- One of two short axles on which a robot's elbow turns. It also carries the upper end of a spring balancer.
- Datum: the arm's mid-plane; distances run outward along the elbow axis.
- Taper roller bearing: inner ring 55 mm bore, 21 mm wide, its back at 118 mm behind a 0.5 mm shim. It is fitted beforehand and goes in with the axle.
- Shaft seal: 100 mm lip between 118 and 130 mm.
- Arm's ear: 100 mm bore from 135 to 195 mm; outer face with six M8 threads on a 134 mm circle.
- Balancer: spherical bearing, 30 mm bore, 22 mm wide, centred at 292 mm and clamped from outside.
- Grease enters from the ear's bore at 165 mm and must reach the bearing's inner side.
- Room: a disc closes the housing at 95 mm; the balancer's can passes 110 mm from the axis.
- Loads: 19 kN at the elbow bearing, 8.4 kN at the balancer.
- 3,000 a year.

All the seats share one axis, so I turn the stub in one piece from 42CrMo4 and grind the fits and the seal's track.

A single 99.95 mm diameter fills the ear and runs on under the seal. The bearing's inner ring is smaller than that, so it passes ear and seal already pressed on. A 168 × 13 mm flange takes the six M8 heads, sunk 8 mm.

The edge that enters the seal, at 120 mm, has a chamfer 2.75 mm deep and 5 mm long, smooth and free of burrs. A 100 mm shaft should start at least 5.5 mm smaller. The 0.8 mm at 45° of the other edges would take off only 1.6 mm, meet the lip at 98.35 mm across and could fold or cut it; this chamfer starts at 94.45 mm. The track is whole from 125 mm, and the lip runs at 126 to 128 mm.

Outside, a 54 mm neck reaches to the balancer. Its pull acts 84 mm from the flange: 8,400 × 84 / 15,460 mm³ = 46 MPa. The 30 mm end is 21.8 mm long, 0.2 less than the bearing, so a washer on the M10 thread grips the ring.

A groove 10 mm wide at the ear's grease hole collects grease whichever way the flange is turned. An 8 mm cross hole and a 6 mm axial hole lead it to the inner end, and it leaves through the bearing.

The part in FreeCAD (millimetres):

```python
"""Elbow stub. Its inner end, 97 mm from the arm's mid-plane, lies on z = 0, and z runs outward along the elbow axis."""

import math
import FreeCAD as App
import Part
from FreeCAD import Vector

BALANCER_Y = 292
FRONT = Vector(1, 0, 0)
UP = Vector(0, 0, 1)
LEAD_IN = 0.8
LONG_LEAD = (2.75, 5)  # across and along: 29 degrees, smooth and free of burrs, where the seal's lip is entered
SLIP = 0.05


def polar(radius, angle):
    return radius * math.cos(math.radians(angle)), radius * math.sin(math.radians(angle))


def spaced(count, first=0):
    return [first + 360 * k / count for k in range(count)]


def spun(profile):
    """A profile of (radius, level) revolved about the z axis."""
    points = [Vector(r, 0, z) for r, z in profile]
    return Part.Face(Part.makePolygon(points + points[:1])).revolve(Vector(0, 0, 0), UP, 360)


def contour(steps, leads=()):
    """The (radius, z) line of a stepped outside, with a lead-in on each edge."""
    line, start = [], 0
    for k, (d, end) in enumerate(steps):
        drops = [(d - steps[j][0]) / 2 if 0 <= j < len(steps) else 9 for j in (k - 1, k + 1)]
        first, last = [LEAD_IN if drop > LEAD_IN and end - start > 2 * LEAD_IN else 0 for drop in drops]
        across, along = LONG_LEAD if start in leads else (first, first)
        if across:
            line.append((d / 2 - across, start))
        line += [(d / 2, start + along), (d / 2, end - last)]
        if last:
            line.append((d / 2 - last, end))
        start = end
    return line


ELBOW_BEARING_BORE = 55
EYE_BEARING_BORE, EYE_BEARING_WIDTH = 30, 22
ELBOW_SHIM_D, ELBOW_SHIM_WIDTH = 68, 0.5  # preloads the elbow's bearings
EAR_IN = 135
EAR_OUT = 195
STUB_CIRCLE, EAR_MIDDLE = 134, (EAR_IN + EAR_OUT) / 2
STUB_START, CAP_D, CAP_THICK = 97, 168, 13
EYE_IN = BALANCER_Y - EYE_BEARING_WIDTH / 2
ELBOW_STUB = [(d, y - STUB_START) for d, y in (
    (ELBOW_BEARING_BORE, 118 + ELBOW_SHIM_WIDTH), (ELBOW_SHIM_D, 120), (100 - SLIP, EAR_MIDDLE - 5), (96, EAR_MIDDLE + 5), (100 - SLIP, EAR_OUT),
    (CAP_D, EAR_OUT + CAP_THICK), (54, EYE_IN - 4), (36, EYE_IN), (EYE_BEARING_BORE, EYE_IN + 21.8))]
top = ELBOW_STUB[-1][1]

piece = spun(contour(ELBOW_STUB, leads=(120 - STUB_START,)) + [(0, top), (0, 0)])

# M8 clearance holes through the cap, counterbored 8 deep
STUB_SCREWS = []
cap_top = EAR_OUT + CAP_THICK - STUB_START
for angle in spaced(6):
    x, y = polar(STUB_CIRCLE / 2, angle)
    drill = Part.makeCylinder(9 / 2, CAP_THICK + 2, Vector(x, y, cap_top - CAP_THICK - 1), UP)
    sink = Part.makeCylinder(15 / 2, 8 + 0.5, Vector(x, y, cap_top - 8), UP)
    STUB_SCREWS.append(drill.fuse(sink))

# M10 thread, 20 deep, in the outer end
r, core = 10 / 2, (10 - 1.5) / 2
end = top - 20 - 2.5 * 1.5
tapped = spun([(0, top + 0.5), (r, top + 0.5), (r, top - 20), (core, top - 20), (core, end), (0, end - core / math.tan(math.radians(70)))])

# A cross hole through the groove, met by a hole from the inner end
grease_z = EAR_MIDDLE - STUB_START
STUB_GREASE_WAY = [
    Part.makeCylinder(8 / 2, 100, Vector(-50, 0, grease_z), FRONT),
    Part.makeCylinder(6 / 2, grease_z - 2 + 0.5, Vector(0, 0, -0.5), UP),
]

for cut in [*STUB_SCREWS, tapped, *STUB_GREASE_WAY]:
    piece = piece.cut(cut)

result = piece
Part.show(result)
```
